- Sits on the end of a clamp screw and turns inside the pad, so that the pad stands still on the table while the screw turns.
- Datum: the screw's shoulder, 6 mm across.
- From it rises a knurled steel pin, 4.5 mm over the knurl and 5.5 long, with a 0.3 mm chamfer at its end.
- The pad's socket is a 9.2 mm sphere centred 3.5 mm above the shoulder, with an 8.3 mm mouth that must keep the ball in.
- 300 N of thrust passes from pin to socket while turning, dry.
- The ball is pushed straight onto the pin, and nothing else holds it or the pad.
- 200,000 a year.

Dry sliding under load points to acetal, injection moulded in many cavities. The ball is 9 mm across, with 0.2 mm of play in the socket and 0.7 mm more than its mouth.

Its lower side is cut flat 3.3 mm below the centre, which leaves 0.2 mm above the shoulder. The 4.3 mm hole is 5.3 mm deep, so the pin bottoms first and the thrust goes into the solid top, not the thin rim. 300 N on the pin's 3.9 mm end face is about 25 MPa.

The hole is 0.2 mm tight on the knurl, since that grip alone keeps ball and pad on the screw. A 1 mm lead-in, 4.7 mm wide at the mouth, guides the pin and keeps it off the rim.

The mould parts on the equator. The gate sits on a flat 0.4 mm below the sphere, where its scar can't rub.

The model, in CadQuery:

```python
"""Swivel ball. The origin is the ball's centre, 3.5 mm above the screw's shoulder."""

import cadquery as cq

GATE_FLAT = 0.4  # keeps a gate's scar below the skin of a ball
PIN_D = 4.5
PIN_L = 5.5
SWIVEL_D, SWIVEL_DROP = 9, 3.3
PIN_GRIP, PIN_LEAD, PIN_LEAD_D, SHOULDER_GAP = 0.2, 1, 4.7, 0.2  # the pin bottoms in the ball and leaves its thin rim unloaded

bore_r = (PIN_D - PIN_GRIP) / 2
bore_l = PIN_L - SHOULDER_GAP

# pin bore with its lead-in
bore = (
    cq.Workplane("XZ", origin=(0, 0, -SWIVEL_DROP))
    .polyline([(0, 0), (PIN_LEAD_D / 2, 0), (bore_r, PIN_LEAD), (bore_r, bore_l), (0, bore_l)])
    .close()
    .revolve(360, (0, 0), (0, 1))
)

ball = (
    cq.Workplane("XY")
    .sphere(SWIVEL_D / 2)
    .copyWorkplane(cq.Workplane("XY", origin=(0, 0, -SWIVEL_DROP)))
    .split(keepTop=True)
    .copyWorkplane(cq.Workplane("YZ", origin=(SWIVEL_D / 2 - GATE_FLAT, 0, 0)))
    .split(keepBottom=True)
    .cut(bore)
)

result = ball
```
